A removable plate closes the opening in a robot's base and carries its connections. Datum: base centre line and floor, in mm.

- Opening: 148 wide, from 42 to 188 high. M5 threads at ±82, at heights 38, 114 and 190. Room: 190 wide, from 26 to 215 high.
- Outside:
  - power socket, cut-out 86 × 35, four M4 on 103 × 32;
  - signal socket, cut-out 66 × 35, four M4 on 83 × 32; both are 57 high over their levers;
  - battery holder, cut-out 114 × 32, flange 38 high, two M4 128 apart;
  - M12 air union.
- Inside:
  - earth bar 98 × 9, two M5 86 apart, in bare metal contact;
  - circuit board 40 × 72, four M3 on 30 × 62;
  - cable bracket, two M5 14 apart.
- IP54, with gaskets on both faces.
- 3,000 a year.

Splashes could creep along any thread that runs through, so all the threads are blind. They are 7 mm deep, and with the drill's run-out they need about 10 mm of metal. That sets the plate at 12 mm. It is 5052 aluminium, laser cut, then drilled and tapped from both faces in a jig. Only the six mounting holes and the air union's hole pass through, besides the three cut-outs.

The layout follows the levers. The sockets stand 60 mm apart, centre to centre, which leaves 3 mm between levers. The battery holder sits 50 mm above the power socket, 2.5 mm clear of its lever.

Both sockets are shifted to one side. The free column beside them takes the board, the cable bracket and the air union. The 25 mm web between the sockets' cut-outs takes the earth bar.

The plate is 180 × 176 mm and overlaps the opening all round. It is powder coated, but masked under the earth bar.

CAD program (CadQuery, mm):

```python
"""Socket plate, lying on its inner face: x runs from the base's centre line, y up from the floor, z outward."""

import math
import cadquery as cq


def grid(us, vs):
    return [(u, v) for u in us for v in vs]


PITCH = {3: 0.5, 4: 0.7, 5: 0.8}
CLEAR = {5: 5.5}
SOCKET_SCREWS = grid((-82, 82), (38, 114, 190))
SOCKETS = {"Power socket": ((-20, 120), 103), "Signal socket": ((-30, 60), 83)}  # sizes 16 B and 10 B, each 57 wide over its levers: place, and screw pitch along it
SOCKET_PITCH, SOCKET_CUTOUT = 32, (17, 35)  # across; and the cut-out, so much shorter than the screw pitch and so wide
SOCKET_FIXINGS = [(u + du * pitch / 2, v + dv * SOCKET_PITCH / 2) for (u, v), pitch in SOCKETS.values() for du, dv in grid((-1, 1), (-1, 1))]
BATTERY_BOX, BATTERY_CUTOUT, BATTERY_PITCH = (0, 170), (114, 32), 128
BATTERY_FIXINGS = grid((-BATTERY_PITCH / 2, BATTERY_PITCH / 2), [BATTERY_BOX[1]])
BOARD_AT = (51, 110)
BOARD_HOLES = grid((-15, 15), (-31, 31))
BOARD_FIXINGS = [(BOARD_AT[0] + u, BOARD_AT[1] + v) for u, v in BOARD_HOLES]
BASE_TIE, BASE_TIE_HOLES, AIR_INLET, BULKHEAD_HOLE = (44, 60), [(12, 0), (26, 0)], (64, 58), 12.5
BASE_TIE_SCREWS = [(BASE_TIE[0] - u, BASE_TIE[1]) for u, _ in BASE_TIE_HOLES]
EARTH_BAR = (-22, 90)
EARTH_BAR_HOLES = grid((-43, 43), [0])
EARTH_BAR_SCREWS = [(EARTH_BAR[0] + u, EARTH_BAR[1]) for u, _ in EARTH_BAR_HOLES]
THICKNESS = 12
PLATE_THREAD = 7  # blind, so that no thread passes the gaskets


def tap_drill(d):
    return round(d - PITCH[d] + 0.01, 1)


def window(at, width, height):
    """A cut-out through the plate, with its corners rounded."""
    return cq.Workplane("XY").moveTo(*at).rect(width, height).extrude(THICKNESS).edges("|Z").fillet(2)


def threads(points, d, top, way):
    """What blind tapped holes take away, from their mouths at z = top: upward if way is 1, downward if -1."""
    r, core = d / 2, tap_drill(d) / 2
    drilled = PLATE_THREAD + 3 * PITCH[d]
    tip = drilled + core / math.tan(math.radians(140 / 2))
    profile = [(0, 0), (r, 0), (r, PLATE_THREAD), (core, PLATE_THREAD), (core, drilled), (0, tip)]
    form = (
        cq.Workplane("XZ")
        .polyline([(x, top + way * z) for x, z in profile])
        .close()
        .revolve(360, (0, 0, 0), (0, 1, 0))
        .val()
    )
    return cq.Workplane("XY").pushPoints(points).eachpoint(lambda loc: form.moved(loc), True)


plate = (
    cq.Workplane("XY")
    .moveTo(0, (29 + 205) / 2)
    .rect(180, 205 - 29)
    .extrude(THICKNESS)
    .edges("|Z")
    .fillet(8)
)

for at, pitch in SOCKETS.values():
    plate = plate.cut(window(at, pitch - SOCKET_CUTOUT[0], SOCKET_CUTOUT[1]))
plate = plate.cut(window(BATTERY_BOX, *BATTERY_CUTOUT))

air_inlet = cq.Workplane("XY").pushPoints([AIR_INLET]).circle(BULKHEAD_HOLE / 2).extrude(THICKNESS)
screws = cq.Workplane("XY").pushPoints(SOCKET_SCREWS).circle(CLEAR[5] / 2).extrude(THICKNESS)
plate = plate.cut(air_inlet).cut(screws)

# outer threads
plate = plate.cut(threads(SOCKET_FIXINGS + BATTERY_FIXINGS, 4, THICKNESS, -1))

# inner threads
for at, d in ((BASE_TIE_SCREWS + EARTH_BAR_SCREWS, 5), (BOARD_FIXINGS, 3)):
    plate = plate.cut(threads(at, d, 0, 1))

result = plate
```
